The upper edge of a robot's forearm must be closed to keep fingers and dirt off two chains, which run 20.5 mm to each side of its middle. It lies on the edges of two 6.35 mm plates, 76.2 mm apart over their outsides; from the elbow axis the edges run straight for 254 mm and then round the wrist axis with a 28.5 mm radius. Over the first 13 mm they are let in by 0.75 mm for the end of a springy plastic guard, which the cover clamps. M2.5 threads in the middle of both edges lie at 7.5, 127 and 238 mm and 88° round the nose. Between the plates a wrist 25 mm wide tilts up and comes 26 mm behind its axis at the cover's height. The nose also rests lightly on a metal fork. Visible, used indoors, 300 a year.

A long, thin lid with one curved end is a sheet part: 5052-H32 aluminium, 0.91 mm thick, cut flat by laser and then rolled at the nose. It is powder coated to match the plates.

The sheet is 76.2 mm wide, flush with both plates. A slot 26.6 mm wide starts 27 mm behind the wrist axis, so the wrist passes with 0.8 mm on each side and about 1 mm behind it.

The slot leaves two fingers, each 24.8 mm wide, which roll 130° round the nose. They reach from 13.3 to 38.1 mm off the middle and so cover both chains for the first 130° of their half turn round the wrist. The last 50° stays open below, and behind the wrist the slot leaves a gap of almost 11 mm, which lets a fingertip in and closes on it to about 1 mm when the wrist tilts fully up. The cover alone therefore does not keep fingers off the chains, and the arm must work behind a fence.

Eight 2.9 mm holes hold the sheet down, two of them on the nose, where the rolled ends would otherwise spring away. The outer edges are broken by 0.2 mm for hands and paint.

CAD program (CadQuery, mm):

```python
"""Top cover. Two fingers roll round the nose, one each side of the wrist housing."""

import math
import cadquery as cq

LINK = 254
CLEAR = {2.5: 2.9, 3: 3.4, 4: 4.5, 5: 5.5, 6: 6.6, 8: 9, 10: 11}
SHEET = 0.91
SHEET_BREAK = 0.2
SIDE_T = 6.35
FORE_R, FORE_IN = (35, 28.5), 31.75
TOP_COVER, TOP_SCREWS, TOP_SLOT, NOSE_WRAP, NOSE_SCREW = 2, (7.5, 127, 238), (227, 26.6), 130, 88


def link_lean(radii):
    return math.degrees(math.asin((radii[0] - radii[1]) / LINK))


NOSE_START = LINK * math.cos(math.radians(link_lean(FORE_R)))
FORE_OUT = FORE_IN + SIDE_T
FORE_MID = FORE_IN + SIDE_T / 2

# Flat sheet, notched for the wrist housing
notch = (
    cq.Workplane("XY", origin=(TOP_SLOT[0], 0, 0))
    .box(LINK, TOP_SLOT[1], SHEET, centered=(False, True, False))
    .edges("|Z")
    .fillet(2)
)
sheet = (
    cq.Workplane("XY", origin=(TOP_COVER, 0, 0))
    .box(NOSE_START - TOP_COVER, 2 * FORE_OUT, SHEET, centered=(False, True, False))
    .cut(notch)
)

# Fingers round the nose
finger_width = FORE_OUT - TOP_SLOT[1] / 2
finger_mid = (FORE_OUT + TOP_SLOT[1] / 2) / 2
for s in (-1, 1):
    finger = (
        cq.Workplane("YZ", origin=(NOSE_START, 0, 0))
        .center(s * finger_mid, 0)
        .rect(finger_width, SHEET, centered=(True, False))
        .revolve(NOSE_WRAP, (0, -FORE_R[1]), (1, -FORE_R[1]))
    )
    sheet = sheet.union(finger)

# Break the outside edges: the flat outline, the finger sides and the finger tips
body = (
    sheet.faces(">Z")
    .edges()
    .filter(lambda e: e.Center().x < NOSE_START - 0.01)
    .add(sheet.edges("%CIRCLE").filter(lambda e: abs(e.radius() - FORE_R[1] - SHEET) < 0.01))
    .add(sheet.edges("<Z"))
    .chamfer(SHEET_BREAK)
)

# Screw holes in the flat and in the nose
top_holes = (
    cq.Workplane("XY")
    .pushPoints([(x, s * FORE_MID) for x in TOP_SCREWS for s in (-1, 1)])
    .circle(CLEAR[2.5] / 2)
    .extrude(SHEET)
)
turn = math.radians(NOSE_SCREW)
nose = cq.Plane(
    origin=(NOSE_START, 0, -FORE_R[1]),
    xDir=(math.cos(turn), 0, -math.sin(turn)),
    normal=(math.sin(turn), 0, math.cos(turn)),
)
nose_holes = (
    cq.Workplane(nose)
    .workplane(offset=FORE_R[1] - 1)
    .pushPoints([(0, s * FORE_MID) for s in (-1, 1)])
    .circle(CLEAR[2.5] / 2)
    .extrude(2)
)

result = body.cut(top_holes).cut(nose_holes)
```
